Small plastic liquid valves, two in each pump and 1,600 a year, have to be held together and fixed to sheet metal without threads in the plastic. Each valve's foot measures 30 x 24 mm, and four M3 tie screws leave it at x ±10, y ±7.5 from the valve's axis, stand out by 7 mm and, tightened to 0.25 N m, pull with about 420 N each. On the opposite side a 1.5 mm sheet is held by two M3 screws at x 2, y ±5, which enter by 4.5 mm; nothing may stand out between valve and sheet. Against static, any metal part here has to be earthed to the sheet through these two screws, in bare threads; the pump is tested to under 1 ohm.

This is a shared nut for six screws, so a plain metal block is enough. I saw it from 22 x 8 mm aluminium 6061 flat bar at 27 mm length, which leaves only drilling, tapping, tumbling and anodising. The two mounting threads are plugged while it is anodised, because the coating would insulate the block from its earth. It stays inside the valve's 30 x 24 mm foot.

The 8 mm thickness takes all 7 mm of the tie screws and keeps their tips below the sheet. That is more than two diameters of thread, ample for 420 N in aluminium.

All six threads go right through, so there are no blind holes to clear of chips. The two groups enter from opposite faces, and their axes are at least 8 mm apart, so the screws can't meet. The mounting threads are chamfered at the sheet's side, which also leaves room for the cone of a countersunk head that reaches through the sheet.

The model, in build123d:

```python
"""Valve base. Nut plate for an in-line valve's four tie screws and two mounting screws"""

import math
from typing import NamedTuple
from build123d import *

PITCH = {1.6: 0.35, 2: 0.4, 3: 0.5, 4: 0.7, 5: 0.8, 8: 1}
DRILL_POINT = 140
EASED = 3.8
VALVE_SCREW_X, VALVE_SCREW_Y = 10, 7.5
BASE_LENGTH, BASE_W, BASE_T = 27, 22, 8
BASE_SCREW_X, BASE_SCREW_Y = 2, 5
MOUNTING_SCREWS = [(BASE_SCREW_X, y) for y in (-BASE_SCREW_Y, BASE_SCREW_Y)]
VALVE_SCREWS = [(x, y) for x in (-VALVE_SCREW_X, VALVE_SCREW_X) for y in (-VALVE_SCREW_Y, VALVE_SCREW_Y)]
UP = (0, 0, 1)
REAR = (1, 0, 0)
ON_BASE = (Align.CENTER, Align.CENTER, Align.MIN)


def place(at, way, across=None):
    """The place of a piece whose z points along way, and its x along across."""
    return Location(Plane(origin=at, x_dir=across or (UP if abs(way[0]) > 0.5 else REAR), z_dir=way))


def half_section(*corners):
    """The sketch of a turned shape, as (radius, z) corners."""
    with BuildSketch(Plane.XZ) as sketch:
        Polygon(*corners, align=None)
    return sketch.sketch


class Drilling(NamedTuple):
    """A row of a hole table: drilled d to depth, then tapped, reamed or counterbored to size over length, and countersunk to mouth."""
    name: str
    points: list
    way: tuple
    d: float
    depth: float
    through: bool = False
    then: str = ""
    size: float = 0
    length: float = 0
    mouth: float = 0
    point: float = DRILL_POINT


def tapped(name, points, way, size, length, depth=0, through=False, **more):
    """A blind thread's core runs three pitches further, if no depth is given."""
    return Drilling(name, points, way, size - PITCH[size], depth or length + (0 if through else 3 * PITCH[size]),
                    through, "tap", size, length, **more)


def cut_holes(table):
    for row in table:
        r, wide = row.d / 2, (row.size or row.d) / 2
        tip = 0 if row.through else r / math.tan(math.radians(row.point / 2))
        mouth = [(row.mouth / 2, 0), (wide, row.mouth / 2 - wide)] if row.mouth else [(wide, 0)]
        wall = [(wide, row.length), (r, row.length), (r, row.depth)] if 0 < row.length < row.depth else [(wide, row.depth)]
        with BuildPart(mode=Mode.PRIVATE) as hole:
            revolve(half_section((0, 0), *mouth, *wall, (0, row.depth + tip)), Axis.Z)
        with Locations(*(place(at, row.way) for at in row.points)):
            add(hole.part, mode=Mode.SUBTRACT)


def valve_base_holes():
    return [tapped("tie screws", [(x, y, 0) for x, y in VALVE_SCREWS], UP, 3, BASE_T, through=True),
            tapped("mounting screws", [(x, y, 0) for x, y in MOUNTING_SCREWS], UP, 3, BASE_T, through=True, mouth=EASED)]


with BuildPart() as part:
    Box(BASE_LENGTH, BASE_W, BASE_T, align=ON_BASE)
    cut_holes(valve_base_holes())

result = part.part
```
